- One of four corner posts of a benchtop CNC mill. It stands on the bench and carries a vertical guide rail for the rising gantry.
- Datum: foot, front outer corner; x inward, y rearward, z up (mm).
- Guide: 205 long on a 32 wide strip, facing rearward, strip's back at y 94. Screw holes on x 24, every 25 from z 116 to 291.
- Front board, 38 thick and 89 high: fills y 0 to 38, z 218 to 307, its end flush with x 0.
- Front sill (y 0 to 38, z 2 to 64) and lower side rail (from y 38, z 2 to 40) butt against x 38.
- Top rail rests at z 307; its screw comes down at x 12, y 76.
- Two cable clamps, holes 21 apart: front face, level, centred x 19, z 170; outer face, upright, centred y 66, z 285.
- Load: 50 N sideways from the gantry.
- Dry workshop; no welding. One a year.

The neighbours set the outline: 38 x 94 mm and 307 mm long. Pine suits it, because it can be sawn, doweled and screwed without welding. Even with 50 N at mid-height, the narrowest section sees only 50 x 307 / 4 / (56 x 38² / 6) = 0.3 MPa.

The top is rebated 38 mm deep over 89 mm, so the front board rests on a shoulder and not only on its fastenings. That leaves 56 mm behind it for the guide and the top rail.

Each glued joint has two 8 mm dowels, so the pieces cannot turn while the glue sets. The holes are 21 mm deep for half of a 40 mm dowel. The board's dowel holes end at y 59 and the guide's pilot holes, from the other face, at y 79.5, so they never meet.

Pilot holes for the guide, top rail and clamps keep the timber from splitting. The edges are eased by 1 mm.

The part in build123d (millimetres):

```python
"""Front left post. The solid's x starts at the middle of its thickness, 19 inward of the brief's datum; y and z are the brief's."""

from collections import namedtuple
from build123d import *

TIMBER_T, TIMBER_W, EDGE_R = 38, 89, 1
WIDTH, DEPTH, HEIGHT = 280, 371, 345
HALF = WIDTH / 2
INNER = HALF - TIMBER_T
POST_H = HEIGHT - TIMBER_T
BOARD_Z = POST_H - TIMBER_W
FRONT_POST_W, REAR_POST_Y = 94, DEPTH - TIMBER_W
REAR_BOARD_Y = DEPTH - TIMBER_T
TOP_INNER = HALF - TIMBER_W
FLOOR_GAP = 2
DOWEL_D, DOWEL_L = 8, 40  # glued dowels in the frame's joints
RAIL_PITCH = 25
RAIL_WEB = 3.5
SHORT_RAIL = 205
STOP_GAP = 2
Z_RANGE = (-59, 31)
Z_RAIL_X, Z_RAIL_TOP = 116, 306
STRIP_T = 2
GANTRY_Z, BEAM_H = 222, 80
BEAM_TOP = GANTRY_Z + BEAM_H / 2
LOWER_STOP_T, LOWER_STOP_HOLES = 6, [(18, -20), (65, -20)]  # from the rear post's front face and the stop's top
CLAMP_H = 9
CLAMP_PITCH = 21
FROM_BELOW = Rot(180, 0, 0)
FROM_FRONT, FROM_REAR = Rot(90, 0, 0), Rot(0, 0, 180) * Rot(90, 0, 0)
FROM_RIGHT, FROM_LEFT = Rot(0, 0, 90) * Rot(90, 0, 0), Rot(0, 0, -90) * Rot(90, 0, 0)
QUARTER = Rot(0, 0, 90)
SIDES = (1, -1)
LOW, HIGH = (Align.CENTER, Align.CENTER, Align.MIN), (Align.CENTER, Align.CENTER, Align.MAX)


def spread(places, points, z=0):
    """The points of a pattern on each of the places, z above it."""
    return [place * Pos(x, y, z) for place in places for x, y in points]


def rail_holes(length):
    count = int(length // RAIL_PITCH)
    return [((k - (count - 1) / 2) * RAIL_PITCH, 0) for k in range(count)]


FRONT_POST = {s: Pos(s * (HALF - TIMBER_T / 2), 0, 0) for s in SIDES}
REAR_POST = {s: Pos(s * (HALF - TIMBER_T / 2), REAR_POST_Y, 0) for s in SIDES}
OUTSIDE = {1: FROM_RIGHT, -1: FROM_LEFT}
DOWEL_Z = FLOOR_GAP + TIMBER_T / 2
FRONT_SILL_DOWELS = {s: [Pos(s * INNER, TIMBER_T / 2, z) * OUTSIDE[s] for z in (18, 48)] for s in SIDES}
FRONT_RAIL_DOWELS = {s: [Pos(s * INNER, y, DOWEL_Z) * OUTSIDE[s] for y in (56, 78)] for s in SIDES}
REAR_RAIL_DOWELS = {s: [Pos(s * INNER, REAR_POST_Y + y, DOWEL_Z) * OUTSIDE[s] for y in (20, 52)] for s in SIDES}
FRONT_BOARD_DOWELS = {s: [FRONT_POST[s] * Pos(0, TIMBER_T, BOARD_Z + z) * FROM_FRONT for z in (16, 52)] for s in SIDES}
REAR_BOARD_DOWELS = {s: [FRONT_POST[s] * Pos(0, REAR_BOARD_Y, BOARD_Z + z) * FROM_REAR for z in (16, 52)] for s in SIDES}
TOP_SCREW_X = 128
FRONT_POST_SCREWS = {s: [Pos(s * TOP_SCREW_X, 76, HEIGHT)] for s in SIDES}
REAR_POST_SCREWS = {s: [Pos(s * TOP_SCREW_X, REAR_POST_Y + 20, HEIGHT)] for s in SIDES}
Z_RAIL_Z = Z_RAIL_TOP - SHORT_RAIL / 2
FRONT_Z_RAIL = {s: Pos(s * Z_RAIL_X, FRONT_POST_W + STRIP_T, Z_RAIL_Z) * FROM_REAR * Rot(0, 0, s * 90) for s in SIDES}
REAR_Z_RAIL = {s: Pos(s * Z_RAIL_X, REAR_POST_Y - STRIP_T, Z_RAIL_Z) * FROM_FRONT * Rot(0, 0, -s * 90) for s in SIDES}
LOWER_STOP_Z = BEAM_TOP - BEAM_H + Z_RANGE[0] - STOP_GAP  # top of the stops on the rear posts; this post has none
LOWER_STOP_SCREWS = {s: [Pos(s * (INNER - LOWER_STOP_T), REAR_POST_Y + y, LOWER_STOP_Z + z) * OUTSIDE[-s] for y, z in LOWER_STOP_HOLES] for s in SIDES}
CLAMPS = [Pos(HALF, 17, 271) * FROM_RIGHT * QUARTER, Pos(-121, 0, 170) * FROM_FRONT,
          Pos(-HALF, 66, 285) * FROM_LEFT * QUARTER, Pos(-TOP_INNER, 82, 326) * FROM_RIGHT * QUARTER]  # the last two, for the home switches' and the spindle's leads
CLAMP_HOLES = [(k * CLAMP_PITCH / 2, 0) for k in SIDES]
CLAMP_FEET = spread(CLAMPS, CLAMP_HOLES)
Bore = namedtuple("Bore", "place d depth sink tap")
PITCHES = {3: 0.5, 4: 0.7, 5: 0.8}
PILOTS = {2.2: 1.5, 2.9: 2, 3: 2, 3.5: 2.4, 4: 2.7, 4.2: 2.9}


def bores(places, d, depth, start=0, sink=0, tap=0):
    """Holes that begin start under each place."""
    return [Bore(place * Pos(0, 0, -start), d, depth, sink, tap) for place in places]


def pilots(places, screw, length, start=0):
    """Pilot holes for wood screws of that length whose heads lie start above the wood."""
    return bores(places, PILOTS[screw], length - start + 1, start)


def sockets(places, outer=False):
    """Dowel holes in the piece under the joint's face, or in the one over it."""
    return bores([place * FROM_BELOW if outer else place for place in places], DOWEL_D, DOWEL_L / 2 + 1)


def own(place, holes):
    """The holes as the piece at that place has them."""
    return [hole._replace(place=place.inverse() * hole.place) for hole in holes]


def post_holes(s, front):
    rail, top = (FRONT_Z_RAIL[s], pilots(FRONT_POST_SCREWS[s], 4.2, 69, TIMBER_T)) if front else (REAR_Z_RAIL[s], pilots(REAR_POST_SCREWS[s], 4, 70, TIMBER_T))
    holes = pilots(spread([rail], rail_holes(SHORT_RAIL), RAIL_WEB), 2.9, 19, RAIL_WEB + STRIP_T) + top
    if front:
        holes += sockets(FRONT_SILL_DOWELS[s] + FRONT_RAIL_DOWELS[s], True) + sockets(FRONT_BOARD_DOWELS[s])
        return own(FRONT_POST[s], holes + (pilots(CLAMP_FEET[2:6], 2.9, 25 - CLAMP_H) if s < 0 else []))
    return own(REAR_POST[s], holes + sockets(REAR_RAIL_DOWELS[s], True) + sockets(REAR_BOARD_DOWELS[s]) + pilots(LOWER_STOP_SCREWS[s], 4.2, 32, LOWER_STOP_T))


def drill(holes):
    """Cuts the holes in the part that is being built."""
    kinds = {}
    for hole in holes:
        kinds.setdefault(hole[1:], []).append(hole.place)
    for (d, depth, sink, tap), places in kinds.items():
        with Locations(*places):
            Cylinder(d / 2, tap or depth, align=HIGH, mode=Mode.SUBTRACT)
            if 0 < tap < depth:
                Cylinder((d - PITCHES[d]) / 2, depth, align=HIGH, mode=Mode.SUBTRACT)
            if sink:
                Cone(d / 2, sink / 2, (sink - d) / 2, align=HIGH, mode=Mode.SUBTRACT)


def timber_section(plane, width, height, centre):
    """Planed timber with eased edges."""
    with BuildSketch(plane) as sketch:
        with Locations(centre):
            RectangleRounded(width, height, EDGE_R)
    return sketch.sketch


s = -1
front = True

width = FRONT_POST_W if front else TIMBER_W
with BuildPart() as part:
    extrude(timber_section(Plane.XY, TIMBER_T, width, (0, width / 2)), POST_H)
    with Locations((0, TIMBER_T / 2 + (0 if front else REAR_BOARD_Y - REAR_POST_Y), BOARD_Z)):
        Box(TIMBER_T, TIMBER_T, TIMBER_W, align=LOW, mode=Mode.SUBTRACT)
    drill(post_holes(s, front))

result = part.part
```
